The resolver of a servo motor sits behind its brake and needs a support that doesn't touch the brake. Heights are from the end bell's web, angles from the x axis.

The bell has a 47.2 mm bore up to 9.8, M3 threads on a 43.6 circle at 0 and 180°, and a 2 mm dowel, 3.5 proud, at (20.1, -9). The brake is 40 across and 27 high; its socket sticks out to 23.4 at 65°, and leads rise at 90°. Four M3 cover screws pass on the 43.6 circle at 45°.

The resolver's flange, 37 x 3, must sit at 30; its running gap is 0.3. Three 6 mm clamp washers with M2 screws, on a 41.4 circle at 30, 150 and 270°, hold it. Its socket is bonded on a flat 19.9 above the axis. The cover round it is 51.4 wide at 5, narrowing to 50 at 33. 3,000 a year.

With a running gap of 0.3 mm, the resolver's seat must be true to the bell's bore. I turn the carrier from 6061 bar as a cup, and cut its 47.19 mm foot and the 37.02 mm seat in one chucking.

The wall is then milled down to four legs, 3.1 mm thick, two on each side. The gaps let out the brake's socket and leads, and the carrier's own two screws run down between the legs. The cup is 41 mm inside and 27.5 high, so it clears the brake by 0.5 mm everywhere.

The top widens to 49 mm, because the cover screws' holes reach 23.6 mm from the axis and would have no wall left at the foot's diameter. It ends 0.15 mm below the resolver's flange, so the clamps press on that. A slot in one leg fits the dowel and sets the angle.

CAD program (build123d, mm):

```python
"""Resolver carrier. Its legs and the resolver's seat are turned in one chucking. It doesn't touch the brake."""

import math
from build123d import *

FRAME = 58
BRAKE_ROOM_D = 47.2
COVER_PCD = 43.6
SLIP, CLOSE_SLIP = 0.02, 0.01
BRAKE_D = 40
BRAKE_L = 27
CARRIER_D, CARRIER_T, CARRIER_BORE, CARRIER_FLAT, CARRIER_CONE = 49, 2.5, 30, 19.9, 20
LEG_L, LEG_ID, LEG_LOW, LEG_HIGH = BRAKE_L + 0.5, BRAKE_D + 1, 5, 13.3
CARRIER_DOWEL = (20.1, -9)
CARRIER_PASS = 3.6
RESOLVER_D = 37
RESOLVER_FLANGE_T = 3
CARRIER_H = LEG_L + CARRIER_T + RESOLVER_FLANGE_T - 0.15  # lower than the resolver's flange, so that the clamps bear on that
CLAMP_PCD = 41.4
CLAMP_THREAD = 5.4
CLAMP_DRILL = 6.2
M3_CLEAR = 3.4
DOWEL_L = 8
DOWEL_IN = 4.5
DOWEL_SLIP = 2.1
PITCH = {2: 0.4, 3: 0.5}


def polar(radius, angle):
    return radius * math.cos(math.radians(angle)), radius * math.sin(math.radians(angle))


def circle_of(diameter, count, first=0):
    return [polar(diameter / 2, first + 360 * i / count) for i in range(count)]


def tan(angle):
    return math.tan(math.radians(angle))


COVER_SCREWS = circle_of(COVER_PCD, 4, 45)
CARRIER_SCREWS = circle_of(COVER_PCD, 2)
CLAMP_SCREWS = circle_of(CLAMP_PCD, 3, 30)
FOOT = (Align.CENTER, Align.CENTER, Align.MIN)


def half_section(*points, rounds=()):
    """Half of a round piece's section, through (radius, z) points; rounds: (point, radius)."""
    with BuildSketch() as section:
        with BuildLine():
            Polyline(*points, close=True)
        make_face()
        for point, radius in rounds:
            fillet(section.vertices().sort_by_distance((*point, 0))[0], radius)
    return Plane.XZ * section.sketch


def tapped_hole(d, thread, drill):
    """A tapped hole, down from z = 0, that ends in the drill's point."""
    core = (d - PITCH[d]) / 2
    with BuildPart() as hole:
        revolve(half_section((0, 0), (d / 2, 0), (d / 2, -thread), (core, -thread), (core, -drill), (0, -drill - core / tan(59))))
    return hole.part


def carrier_outside():
    """(radius, z) points of the carrier's outside, from its top down the legs."""
    rim, pilot = CARRIER_D / 2, (BRAKE_ROOM_D - CLOSE_SLIP) / 2
    return [(rim, CARRIER_H), (rim, LEG_L), (pilot, LEG_L - (rim - pilot) / tan(CARRIER_CONE)), (pilot, 0.3), (pilot - 0.3, 0)]


seat, floor = (RESOLVER_D + SLIP) / 2, LEG_L + CARRIER_T
with BuildPart() as carrier:
    revolve(half_section(*carrier_outside(), (LEG_ID / 2, 0), (LEG_ID / 2, LEG_L), (CARRIER_BORE / 2, LEG_L), (CARRIER_BORE / 2, floor),
                         (seat, floor), (seat, CARRIER_H - 0.3), (seat + 0.3, CARRIER_H)))
    with BuildSketch():  # all of the wall but four legs
        Rectangle(FRAME, FRAME)
        Rectangle(FRAME, 2 * LEG_HIGH, mode=Mode.SUBTRACT)
        Rectangle(FRAME, 2 * LEG_LOW)
    extrude(amount=LEG_L, mode=Mode.SUBTRACT)
    with Locations(CARRIER_DOWEL):  # a slot for the dowel that clocks it
        Box(2 * DOWEL_L, DOWEL_SLIP, DOWEL_IN, align=FOOT, mode=Mode.SUBTRACT)
    with Locations((0, CARRIER_FLAT)):  # the seat of the resolver's socket
        Box(CARRIER_D, CARRIER_D, CARRIER_H, align=(Align.CENTER, Align.MIN, Align.MIN), mode=Mode.SUBTRACT)
    for d, holes in ((CARRIER_PASS, COVER_SCREWS), (M3_CLEAR, CARRIER_SCREWS)):
        with Locations(*[(x, y, LEG_L) for x, y in holes]):
            Cylinder(d / 2, CARRIER_H - LEG_L, align=FOOT, mode=Mode.SUBTRACT)
    with Locations(*[(x, y, CARRIER_H) for x, y in CLAMP_SCREWS]):
        add(tapped_hole(2, CLAMP_THREAD, CLAMP_DRILL), mode=Mode.SUBTRACT)

result = carrier.part
```
